Eighteen M10 cap screws clamp a cast aluminium wall to a robot's gear unit, and the joint holds by friction alone. Design what goes between the screw heads and the wall. Two joints on each robot use it: 800 a year.

The screws stand on a 120 mm circle, the first 10° off the reference line, in 11 mm holes. Each is tightened to 40 kN. The heads are 16 mm across and 10 mm high. They sit in a round pocket 141 mm in diameter and 15 mm deep, closed by a cover. A 37 mm sleeve turns in the middle of the pocket at 3,000 rpm, in grease. The clamping force must not fade as the aluminium settles.

Directly under a head the bearing area is π/4 × (16² − 11²) = 106 mm², so 40 kN presses with 377 MPa. Cast aluminium would creep under that and the screws would go slack.

One ring under all the heads spreads the load. With 140 mm outside and 100 mm inside, less eighteen holes, it has about 5,830 mm² for 720 kN: 123 MPa, a third as much. Single washers would do less, as the screws are only 21 mm apart and large ones would overlap.

The ring itself still sees the 377 MPa under each head, so it is wear steel of 450 HB. Mild steel could dent. At 4 mm thick, ring and head take 14 of the pocket's 15 mm.

The outside leaves 0.5 mm to the pocket's wall, and the 100 mm bore stays 31 mm clear of the sleeve. A laser cuts outline and holes in one go, and tumbling takes off the burr that would hold the ring off its seat.

CAD program (build123d, mm):

```python
"""Main clamp ring."""

import math
from typing import NamedTuple
from build123d import *

X, Y, Z = Vector(1, 0, 0), Vector(0, 1, 0), Vector(0, 0, 1)
CLEARANCE = {3: 3.4, 4: 4.5, 5: 5.5, 6: 6.6, 8: 9, 10: 11, 16: 18, 20: 22}
HEAD = {3: 5.5, 4: 7, 5: 8.5, 6: 10, 8: 13, 10: 16, 12: 18}


class Holes(NamedTuple):
    """Like holes. way points out of the face; kind is drill, ream or tap; sink is a counterbore (d, depth)."""
    points: list
    way: Vector
    kind: str
    d: float
    depth: float
    through: bool = False
    sink: tuple = ()
    pitch: float = 0


class Cycloid(NamedTuple):
    flange: float
    body: float
    carrier: float
    length: float
    seat: float
    disc: float
    bolt: int
    case_circle: float
    carrier_circle: float
    pin_circle: float
    pin: float
    throw: float
    module: float
    crank: float
    cam: float


def polar(r, angle):
    return r * math.cos(math.radians(angle)), r * math.sin(math.radians(angle))


def bolt_circle(centre, way, d, count, first=0):
    u, v = (X, Y) if way.Z else (Y, Z) if way.X else (X, Z)
    return [Vector(centre) + u * a + v * b for a, b in (polar(d / 2, first + 360 * k / count) for k in range(count))]


def cleared(points, way, screw, depth, sunk=0):
    """Clearance holes for a screw size, counterbored for a cap head if sunk."""
    return Holes(points, way, "drill", CLEARANCE[screw], depth, True, (math.ceil(HEAD[screw] + 1), sunk) if sunk else ())


MAIN_GEAR = Cycloid(221, 186, 160, 78, 50, 12, 10, 204, 120, 172, 6, 1.5, 1.25, 20, 30)
CARRIER_BOLTS = 18
HUB_WALL = 20
ADAPTER_SUNK = 6
CLAMP_RING_WIDTH, CLAMP_RING_THICK = 20, 4  # spreads the 40 kN of each screw to 123 MPa; at a friction coefficient of 0.15 the joint then carries 6,480 N m, 2.7 times its peak torque of 2,400 N m


def carrier_screws(gear, at, way):
    grip = HUB_WALL - ADAPTER_SUNK
    return cleared(bolt_circle(Vector(at) - way * grip, way, gear.carrier_circle, CARRIER_BOLTS, 180 / CARRIER_BOLTS), -way, gear.bolt, grip)


def plate(shape, thickness, *holes):
    """A flat blank; each of holes is (points, diameter)."""
    with BuildPart() as blank:
        extrude(shape, thickness, Z)
        for points, d in holes:
            with Locations(*((x, y) for x, y, *_ in points)):
                Hole(d / 2)
    return blank.part


gear = MAIN_GEAR

screws = carrier_screws(gear, (0, 0, 0), Z)

result = plate(Face(Wire.make_circle((gear.carrier_circle + CLAMP_RING_WIDTH) / 2)), CLAMP_RING_THICK, ([(0, 0)], gear.carrier_circle - CLAMP_RING_WIDTH), (screws.points, screws.d))
```
